At each end of a warehouse robot, a 6 mm steel shelf carries two castors, and its free edge must be tied to the chassis's base 19 mm below. The base is 8 mm steel with one slot of 20.2 × 6.2 mm, its long side across the robot; taking the slot's centre as datum, the shelf's edge is 92 mm wide, centred on it, and ends 3 mm outward. The castors push the shelf up with as much as 450 N at this edge, at worst all from one castor 108 mm to the side; 2,000 a year, indoors.

The load pulls base and shelf apart and also tries to rock the shelf sideways. Rocking decides the width: 450 N × 108 mm is 49 N m. A plate only as wide as the slot, 20 × 6 mm, would see over 120 MPa. At 84 × 6 mm it sees 7 MPa, plus 1 MPa of direct pull.

So the foot is a piece of 6 mm S235, 84 mm wide and 19 mm high, laser-cut and welded to both neighbours. It leaves 4 mm of the shelf's edge free at each end, and its outer face is flush with that edge. One 20 mm tab, 7 mm deep, locates it in the slot and stays 1 mm inside the base's underside.

The model, in OpenSCAD:

```openscad
// Shelf foot. The origin is on the ground at the robot's middle, x outward and z up: the slot's centre is at x = 251, y = 0, the base's top at z = 51.

$fn = 96;

FLOOR_Z = 43;
FLOOR_T = 8;
FLOOR_TOP = FLOOR_Z + FLOOR_T;
HEAVY_T = 6;
TENON = 20;
CASTOR_H = 70;
CASTOR_SHELF_X = 254;
CASTOR_FOOT_Y = 42;

FOOT_X = CASTOR_SHELF_X - HEAVY_T / 2;

// The outline in y and z, drawn out along x.
module foot() {
    translate([FOOT_X - HEAVY_T / 2, 0, 0])
        rotate([90, 0, 90])
            linear_extrude(HEAVY_T)
                polygon([
                    [-TENON / 2, FLOOR_Z + 1],
                    [TENON / 2, FLOOR_Z + 1],
                    [TENON / 2, FLOOR_TOP],
                    [CASTOR_FOOT_Y, FLOOR_TOP],
                    [CASTOR_FOOT_Y, CASTOR_H],
                    [-CASTOR_FOOT_Y, CASTOR_H],
                    [-CASTOR_FOOT_Y, FLOOR_TOP],
                    [-TENON / 2, FLOOR_TOP]
                ]);
}

foot();
```
